The ball tip of a fine actuator pushes an aluminium slide, and something has to keep it from digging in.
- The slide offers a round recess, 6.4 mm in diameter and 1 mm deep, with a flat floor. The part is bonded there.
- The slide's end face lies 3.3 mm in front of the recess floor. The contact face must stand clear of the recess but stay at least 1.5 mm behind that end.
- The tip presses 0.5 mm off the recess centre, with up to 24 N in use and 100 N if wound into a stop.
- Settings are made in micron steps, so the contact face must be smooth and square to the push.
- Room air, alcohol wiping, some vacuum use.
- 900 a year.

A ball on a flat makes a very small contact, so hardness comes first. I use 440C, turned and parted from bar, hardened to 58 HRC and ground on both faces. The front is then lapped so that the tip doesn't ride over grinding marks.

The shape is a plain disc, 6.3 mm in diameter, which leaves 0.05 mm all round for adhesive. At 1.5 mm thick it stands 0.5 mm out of the recess and ends 1.8 mm behind the slide's end face. The push goes straight into the recess floor, so the bond only keeps the disc in place.

The back edge has a 0.15 mm chamfer, which helps it into the recess and clears the corner at the floor. How far a given ball marks the face at 100 N has to be tested.

The part in OpenSCAD (millimetres):

```openscad
// Thrust pad.

$fn = 96;

pad_d = 6.3;
pad_t = 1.5;
pad_chamfer = 0.15;

module pad() {
    rotate_extrude()
        polygon([
            [0, 0],
            [pad_d / 2 - pad_chamfer, 0],
            [pad_d / 2, pad_chamfer],
            [pad_d / 2, pad_t],
            [0, pad_t]
        ]);
}

pad();
```
